- Trips an inductive limit switch when a rover's lifter passes one end of its travel. Two identical cams sit on the shaft, one for each end, so four are needed a year.
- Shaft: 20 mm, plain at this point. The trip angle is set at assembly, by turning the cam and locking it.
- Switch: 8 mm across, its tip 30 mm from the shaft's axis, sensing steel at up to 2 mm.
- The cams run in a drum of 32 mm inner radius, with their middles 28 mm apart.
- The lock is reached through a hole in the drum while the tripping edge faces the switch. Measured from the switch, the hole is at 45 degrees for one cam and 75 degrees for the other. The two cams trip on opposite edges.
- No load beyond vibration; some damp.

The switch senses steel best, and its rated 2 mm holds for steel only, so the cam is S235, zinc-plated against damp.

The lobe reaches 29 mm, which leaves 1 mm to the switch and 3 mm to the drum. It spans 30 degrees, or 15 mm at its tip, and is 10 mm thick, so it covers the whole 8 mm sensing face. Elsewhere the hub's radius is 16 mm, 14 mm from the switch, and the signal is clear.

An M5 set screw locks the cam. I put it 60 degrees from the lobe's middle. With one edge of the lobe at the switch the screw then stands at 45 degrees, with the other edge at 75, so one shape suits both holes. A 6 mm screw ends flush with the hub.

The outline is laser-cut from plate; only the bore is reamed and the screw hole tapped.

The part in build123d (millimetres):

```python
"""Limit cam. Its lobe lies on +X. It is turned and locked through a hole in the drum, with the lifter standing where the switch is to trip"""

import math
from build123d import *

LEFT, RIGHT = -1, 1
SIDES = (LEFT, RIGHT)
SHAFT_D = 20
CAM_R, CAM_HUB, CAM_T, CAM_LOBE, CAM_SCREW = 29, 16, 10, 30, 60
DOWN = (Align.CENTER, Align.CENTER, Align.MAX)
Z = Vector(0, 0, 1)


def polar(radius, angle):
    return radius * math.cos(math.radians(angle)), radius * math.sin(math.radians(angle))


def top(z):
    return Plane.XY.offset(z)


def facing(angle, radius, z):
    """The face that touches a cylinder about Z."""
    return Plane((*polar(radius, angle), z), Z, Vector(*polar(1, angle)))


def spots(face, points):
    flip = -1 if face.z_dir.Z < -0.999 else 1
    return Locations(*[face.location * Pos(x, flip * y) for x, y in points])


def drill(face, points, d, depth):
    with spots(face, points):
        Cylinder(d / 2, depth, align=DOWN, mode=Mode.SUBTRACT)


def shape_of(points, mode=Mode.ADD):
    area = sum(a[0] * b[1] - a[1] * b[0] for a, b in zip(points, points[1:] + points[:1]))
    Polygon(*(points if area > 0 else points[::-1]), align=None, mode=mode)


def corners(sketch, outward=True):
    """The sharp corners of a sketch in the making that point out of it, or into it."""
    found = []
    for face in sketch.faces():
        for v in face.vertices():
            p = Vector(v)
            ways = [(e % 0 if (e @ 0 - p).length < 1e-4 else -(e % 1)) for e in face.edges() if min((e @ 0 - p).length, (e @ 1 - p).length) < 1e-4]
            if len(ways) == 2 and (middle := ways[0] + ways[1]).length > 0.02 and face.is_inside(p + middle.normalized() * 0.05) == outward:
                found.append(v)
    return found


with BuildSketch() as outline:
    Circle(CAM_R)
    shape_of([(0, 0), *[polar(2 * CAM_R, s * CAM_LOBE / 2) for s in SIDES]], Mode.INTERSECT)
    Circle(CAM_HUB)
    fillet(corners(outline, False), 3)
with BuildPart() as cam:
    extrude(outline.sketch, CAM_T)
    drill(top(CAM_T), [(0, 0)], SHAFT_D, CAM_T)
    drill(facing(CAM_SCREW, CAM_HUB, CAM_T / 2), [(0, 0)], 5, CAM_HUB - 5)

result = cam.part
```
